- Closes a robot cleaner's dirt bin. The owner lifts the bin out by it, sees the dirt through it and opens it over a waste bin.
- Datum: robot centre at floor level, x rear, y right, z up.
- Bin rim: z = 77, x = -22.5 to 78, y = ±62, corner radius 10. A foam gasket, 4 mm wide and 1.5 mm thick, is to be squeezed to 1.1.
- Hinge: two 2 mm pins at y = 63.8, z = 80.1, in bin lugs at x = -6 to 2 and 54 to 62.
- Catch on the bin's left wall: x = 24 to 32, underside z = 58, tip at y = -63.35.
- Filter and mesh stand across the bin from x = 54.5 to 66.5, up to z = 76.2; their foam presses up on this part.
- Lid ribs above come down to z = 80.8, out to y = ±51. The bin's well has walls at y = ±67.
- Bin with dirt: 0.34 kg.
- 60,000 a year.

The owner has to see the dirt and grip the bin, yet there is only 0.7 mm under the lid's ribs for a handle. So the handle goes downward. Two hollows, 11 mm deep, leave a bar 10.6 mm wide between them for finger and thumb.

I mould the cover in clear ABS, 2 mm thick. A 4 mm deep lip inside the gasket keeps it flat, and is cut away where filter and mesh cross.

Two knuckles turn on the pins beside notches for the bin's lugs, so the cover folds right back.

On the left a strap, 18 mm wide, hangs down the bin's wall and hooks over the catch with an eye. The catch bends it by 0.8 mm over 20 mm: 1.5 × 1.7 × 0.8/20² = 0.5 % strain, which ABS stands many times. The strap's end flares for a fingertip and rides over the catch on closing.

The model, in CadQuery:

```python
"""Bin cover."""

from math import radians, tan
import cadquery as cq

THIN = 2
RIB = 1.5
DRAFT = 0.6
PLAY = 0.25  # running clearance between mouldings
FLOOR_Z = 17
BIN_X = (-22.5, 78)
BIN_HALF = 62
BIN_TOP_Z = 77
BIN_CORNER_R = 10
FILTER_X = (56.5, 66.5)
MESH_T = 2
GASKET_INSET = (0.6, 4.6)
BIN_COVER_Z = (BIN_TOP_Z + 1.1, BIN_TOP_Z + 1.1 + THIN)
BIN_HINGE_Y = 63.8
BIN_HINGE_XS = (2, 54)
KNUCKLE_R = 2.3
KNUCKLE_L = 8
BIN_CATCH_X = 28
BIN_CATCH_Z = 58
BIN_CATCH_W = 8
BIN_LATCH_W = 18


def lean(height, draft=DRAFT):
    return abs(height) * tan(radians(draft))


def tile(at, z, length, width, r):
    sketch = cq.Sketch().rect(length, width).vertices().fillet(r)
    return cq.Workplane("XY", origin=(*at, z)).placeSketch(sketch)


def bin_plan(z, inset=0):
    length = BIN_X[1] - BIN_X[0] - 2 * inset
    return tile((sum(BIN_X) / 2, 0), z, length, 2 * (BIN_HALF - inset), BIN_CORNER_R - inset)


def hinge_spans():
    """For each hinge of the bin's cover, the x from and to of the bin's lug and of the cover's knuckle inside it."""
    return [((x - way * KNUCKLE_L, x), (x + way * PLAY, x + way * KNUCKLE_L)) for x, way in zip(BIN_HINGE_XS, (1, -1))]


BIN_HINGE = BIN_HINGE_Y, BIN_COVER_Z[1]
BIN_LATCH_Y = BIN_HALF + 0.55  # the latch's inner face at the catch


def bin_latch_section():
    """A strap down the bin's left wall; its end flares, for a fingertip and to ride over the catch."""
    (low, top), knee, end = BIN_COVER_Z, BIN_CATCH_Z - 2.5, BIN_CATCH_Z - 7
    inner, outer = BIN_LATCH_Y - lean(low - BIN_CATCH_Z), BIN_LATCH_Y + 1.45
    half = [(BIN_HALF - 1, top), (BIN_HALF - 1, low), (inner, low), (BIN_LATCH_Y + 0.03, knee), (outer - 0.5, end), (outer + 0.9, end), (outer, knee), (outer, top)]
    return [(-y, z) for y, z in half]


(low, top), (y, z) = BIN_COVER_Z, BIN_HINGE
cover = bin_plan(low).extrude(THIN)

# Stiffening lip inside the gasket; mesh and filter cross it
lip_inset = GASKET_INSET[1] + PLAY
x0, x1 = FILTER_X[0] - MESH_T - 1, FILTER_X[1] + 1
crossing = (
    cq.Workplane("XZ")
    .polyline([(x0, low), (x1, low), (x1 + lean(5), low - 5), (x0 - lean(5), low - 5)])
    .close()
    .extrude(BIN_HALF, both=True)
)
lip = (
    bin_plan(low, lip_inset)
    .extrude(-4, taper=DRAFT)
    .cut(bin_plan(low, lip_inset + RIB).extrude(-5, taper=-DRAFT))
    .cut(crossing)
)
cover = cover.union(lip)

# Two finger hollows make the handle
grips = [(2, 0), (32, 0)]
for at in grips:
    cover = cover.union(tile(at, low + 1, 23, 50, 7).extrude(-12, taper=2))
for at in grips:
    cover = cover.cut(tile(at, top, 19.4, 46.4, 5.2).extrude(-(THIN + 9.2), taper=2))

# Knuckles, each beside a notch for the bin's lug; the cover folds right back until the notches meet the lugs
for lug_span, (start, end) in hinge_spans():
    notch = (
        cq.Workplane("XY", origin=(sum(lug_span) / 2, y, low - 1))
        .center(0, -(KNUCKLE_R + 0.3) / 2)
        .rect(KNUCKLE_L + 2 * PLAY, KNUCKLE_R + 0.3)
        .extrude(THIN + 2)
    )
    side = cq.Workplane("YZ", origin=(start, 0, 0))
    arm = (
        side.polyline([(y - 6, low), (y, low), (y, z + KNUCKLE_R - 0.3), (y - 1, z + KNUCKLE_R - 0.3), (y - 6, top)])
        .close()
        .extrude(end - start)
    )
    barrel = side.moveTo(y, z).circle(KNUCKLE_R).extrude(end - start)
    bore = side.moveTo(y, z).circle((2 + PLAY) / 2).extrude(end - start)
    cover = cover.cut(notch).union(arm.union(barrel)).cut(bore)

# Latch
latch_width = (
    cq.Workplane("XY", origin=(BIN_CATCH_X, -BIN_HALF, top))
    .rect(BIN_LATCH_W, 20)
    .extrude(FLOOR_Z - top, taper=DRAFT)
)
latch = cq.Workplane("YZ").polyline(bin_latch_section()).close().extrude(60).intersect(latch_width)
eye = (
    cq.Workplane("XZ", origin=(BIN_CATCH_X, -BIN_HALF, BIN_CATCH_Z))
    .center(0, (5.5 - 0.05) / 2)
    .rect(BIN_CATCH_W + 1, 5.5 + 0.05)
    .extrude(5)
)
result = cover.union(latch).cut(eye)
```
